- A spacer on the 8 mm shafts of a robot's wrist, used in two ways; four per robot, 2,400 a year.
- Between bearings: it keeps the inner rings of two 608 bearings 3.5 apart.
- Behind a gear: it fills 3.5 between a bearing's inner ring and the shim that sets the gear's mesh. Here it passes through a fixed lip bored 19.
- The shaft measures 8.008. The inner rings' faces end at about 12.5 diameter, and the seals begin beyond.
- An end screw clamps the stack with up to 4 kN.
- It turns with the shaft at up to 4,600 rpm, in grease.

Both places ask for the same 3.5 mm, so one sleeve does both jobs and can't be put in the wrong one. It is drilled and turned from C45 bar.

The outside is 11.5: inside the inner ring's 12.5, so it never rubs a seal, and well clear of the 19 lip. The bore is 8.1, which slides over the shaft and leaves the centring to the bearings.

Corners are broken by 0.5 mm, which leaves a face from 9.1 to 10.5 diameter, or 21.6 mm². The clamp presses on it with 4,000 / 21.6 = 185 MPa. C45 bears that; a plastic sleeve would creep and let the gear's mesh drift.

CAD program (CadQuery, mm):

```python
"""Short sleeve."""

import cadquery as cq

LEAD_IN = 0.5
SHAFT_BEARING_BORE = 8
SLEEVE = 3.5  # between the inner rings of a shaft's two bearings; a short one also backs each mitre gear
SLEEVE_BORE, SLEEVE_OD = SHAFT_BEARING_BORE + 0.1, 11.5

result = (
    cq.Workplane("XY")
    .circle(SLEEVE_OD / 2)
    .circle(SLEEVE_BORE / 2)
    .extrude(SLEEVE)
    .edges("%CIRCLE")
    .chamfer(LEAD_IN)
)
```
